This part draws a waste cap's hub down onto a threaded neck while the hub stands still. It must stay on the hub for good and turn freely.

Heights are from the hub's seal face, upward positive. The hub has a bead 50.4 mm across, ramped from 49.2 over its first 1.1 mm and ending at +3. Above it is a groove 48.9 mm across up to +6, then a step 60 mm across. The neck below has a 54 x 5 mm male thread (minor diameter 50.8) from -2.6 to -15.5, and a hexagon begins at -20.1.

The user tightens by hand with up to 3 N m, often in wet gloves. The hub and the neck are PTFE, with a friction of about 0.1 on other plastics. That makes a pull of about 500 N on the bead: 3000 N mm / (26 mm x 0.13 in the thread + 25 mm x 0.1 under the lip). Solvent drips may reach it, at 5 to 60 °C. Yearly need: 6,000.

The part has to pass the bead once and never come back, so it needs a material that gives. PP does, when warmed, and it resists the drips. It is injection moulded on an unscrewing core.

A lip 2.5 mm thick sits in the 3 mm groove with 0.5 mm of play. Its hole is 49.2 mm, so it stretches 0.6 mm a side, or 2.4%, over the bead. The pull then bears on 94 mm², which is 5 MPa. PP bears that. The PTFE bead creeps a little under it, so the collar may need tightening again.

The thread's bore is 15 mm deep. Above it the bore narrows to 50.8 mm, no wider than the thread's crests, because the core must screw out past them. The bead still turns freely there.

Eight ribs reach about 34 mm from the axis, where 3 N m needs some 90 N of grip. A 70 mm flange runs round the lower end. The ribs are drafted and rounded at the top.

The part in build123d (millimetres):

```python
"""Collar, from its lower end, which lies 15.5 mm below the hub's seal face. Above its thread the bore is no wider than the crests, so that the core unscrews."""

from build123d import *

S55 = (54, 5)  # major diameter, pitch; the collar has the broad groove for a canister neck S55 (53.5), and the neck in the brief runs in it with a vee
S55_BORE = 50.8
COLLAR_R = 30.4
COLLAR_H = 21
FLANGE_R = 35
FLANGE_H = 4.2
RIBS = 8
RIB_R = 34
RIB_W = 3.6
LIP_T, LIP_R, COLLAR_THREAD = 2.5, 24.6, 15


def turned(*profile, arc=360):
    """A profile of (radius, height) revolved about Z; a third number rounds that corner."""
    with BuildPart(mode=Mode.PRIVATE) as body:
        with BuildSketch(Plane.XZ) as section:
            Polygon(*(point[:2] for point in profile), align=None)
            for r, z, corner in (point for point in profile if len(point) == 3):
                fillet(section.vertices().sort_by_distance((r, z))[0], corner)
        revolve(axis=Axis.Z, revolution_arc=arc)
    return body.part


bore, ceiling = S55[0] / 2, COLLAR_H - LIP_T
with BuildPart() as collar:
    add(turned((0, 0), (FLANGE_R, 0), (FLANGE_R - 0.1, FLANGE_H, 0.5), (COLLAR_R, FLANGE_H, 1), (COLLAR_R - 0.3, COLLAR_H, 1.5), (0, COLLAR_H)))
    with BuildPart(mode=Mode.PRIVATE) as rib:
        with BuildSketch(Plane.XY.offset(1)), Locations((RIB_R - 4, 0)):
            SlotOverall(8.4, RIB_W + 0.4)
        extrude(amount=COLLAR_H - 1.1, taper=1)
        fillet(rib.edges().group_by(Axis.Z)[-1], 1.5)
    with PolarLocations(0, RIBS):
        add(rib.part)
    add(turned((0, 0), (bore + 0.3, 0), (bore, 0.3), (bore, COLLAR_THREAD), (S55_BORE / 2, COLLAR_THREAD), (S55_BORE / 2 - 0.05, ceiling),
               (LIP_R, ceiling), (LIP_R + 0.03, COLLAR_H - 0.4), (LIP_R + 0.2, COLLAR_H), (0, COLLAR_H)), mode=Mode.SUBTRACT)

result = collar.part
```
